For the lid of an electronics box that rides under the spray of a waterjet machine we need the roof and its two side walls, 120 a year. The box is 638 mm wide outside. The lid's end plates stand 450 mm apart and will be cut to this part's profile and welded to it. Heights count from the lid's lower edge. Each end plate carries a recessed handle, 125 mm wide and 62 mm high, centred at mid-width and 47 mm up, and two latch halves that reach 32 mm up, 43 mm in from the outer faces. Water must run off, and one person lifts the lid.

A flat roof would hold puddles and drum, so I use an arch. It sheds water to both sides, and its curve stiffens thin sheet without ribs. That lets 2 mm DC01 do, which keeps the lid light.

The handles set the height. They reach 47 + 31 = 78 mm up at mid-width, and the arch's crown comes to about 97 mm, so they have metal above them. At the edges the walls rise 33 mm before the roof begins, which gives the latch halves their room.

The roof slopes at 19 degrees from each eave and is rolled to 800 mm inside radius across the middle. The eaves are bent at 2 mm inside radius. So the part is one rectangle of sheet, rolled once and bent twice, with no seam on top where water lies. It is 450 mm long and fits between the end plates; it has no holes.

CAD program (CadQuery, mm):

```python
"""Lid top, drawn where it sits in the machine: its lower edge lies at z = 2325, its mid-width at x = 1051."""

import math
import cadquery as cq

SKIN, SKIN_R = 2, 2  # covers: thickness and inner bend radius
RAIL_TOP = 45
SADDLE = (386, 450, 100)
PAD_T = 25
BRIDGE_X = 900
CARRIAGE_X = BRIDGE_X - PAD_T - RAIL_TOP - SADDLE[2]
CARRIAGE_HALF = SADDLE[1] / 2
BOX_X, BOX_Z = (CARRIAGE_X + 2, 1370), (1990, 2325)
LID_EAVE, LID_RIDGE, LID_R = 2358, 2470, 800


def lid_line(inset):
    """Sharp corners of the lid's section, moved inward from its outside."""
    x0, x1 = BOX_X
    slope = math.atan2(LID_RIDGE - LID_EAVE, (x1 - x0) / 2)
    drop = inset / math.cos(slope)
    eave = LID_EAVE - drop + inset * math.tan(slope)
    return [
        (x0 + inset, BOX_Z[1]),
        (x0 + inset, eave),
        ((x0 + x1) / 2, LID_RIDGE - drop),
        (x1 - inset, eave),
        (x1 - inset, BOX_Z[1]),
    ]


def lid_body(inset):
    """Solid block under the lid's skin, with its eaves and ridge rounded."""
    return (
        cq.Workplane("XZ", origin=(0, CARRIAGE_HALF, 0))
        .polyline(lid_line(inset))
        .close()
        .extrude(2 * CARRIAGE_HALF)
        .edges("|Y")
        .edges(">>Z[-2]")
        .fillet(SKIN_R + SKIN - inset)
        .edges("|Y")
        .edges(">Z")
        .fillet(LID_R + SKIN - inset)
    )


def make_lid_top():
    return lid_body(0).cut(lid_body(SKIN))


result = make_lid_top()
```
